The drone lands on two level skids that run fore and aft. Design one of them, with its middle as datum and y along it.

Two moulded tees, 30 mm long with bores that widen from 20.1 mm at the middle to 20.4 mm at the mouths, slide on and sit at y = ±58. Each has a 3.4 mm cross hole at its middle, tilted 20° from level. A foam sleeve 153 mm long with a 19.5 mm bore goes on at either end and touches the ground. Bought plugs for 20 mm tube with a 1 to 2 mm wall close the ends and add 3 mm each.

The aircraft must not tip fore or aft on a 15° slope, with its centre of mass up to 565 mm high and up to 50 mm off the middle. In a hard landing each end takes 350 N, possibly at its very tip. Mud, fertiliser and water are normal. Quantity: 400 a year.

Slope sets the length. The foam must reach at least 50 + 565 x tan 15° = 201 mm from the middle. I saw the tube 470 mm long. With the plugs the foam then ends at 238 mm, which holds to about 18°.

The tees fix the outside at 20 mm, which leaves the wall. The worst landing puts 350 N on the tip, 180 mm beyond the tee's middle, where the narrow part of the bore bears on the tube, and makes 63 N m. With a 1.5 mm wall the section modulus is 375 mm³ and the stress 168 MPa, well under the yield of 6061-T6. The same wall suits the plugs.

Two 3.4 mm cross holes at y = ±58 take the tee bolts. They lie 20° from level, where upward bending stresses the tube about a third as much as at its top. The foam grips by its own stretch, 0.5 mm on the diameter, so the tube needs no stop for it. Once cut and drilled, the tube is black anodised, since fertiliser and water pit bare aluminium.

CAD program (CadQuery, mm):

```python
"""Skid. Here z leans 20° from upright, so the tilted cross holes run along x."""

import cadquery as cq

CLEAR = {3: 3.4, 4: 4.5, 5: 5.5, 6: 6.6}
LEG_Y = 58
SKID_D = 20
GEAR_WALL = 1.5
SKID_L = 470


def rods(places, d, start, end, plane="XY"):
    """Round bodies square to a plane, to be taken away as holes."""
    return (
        cq.Workplane(plane)
        .workplane(offset=start)
        .pushPoints(places)
        .circle(d / 2)
        .extrude(end - start)
    )


skid = (
    cq.Workplane("XZ")
    .workplane(offset=-SKID_L / 2)
    .circle(SKID_D / 2)
    .circle(SKID_D / 2 - GEAR_WALL)
    .extrude(SKID_L)
    .cut(rods([(LEG_Y, 0), (-LEG_Y, 0)], CLEAR[3], -SKID_D, SKID_D, "YZ"))
)

result = skid
```
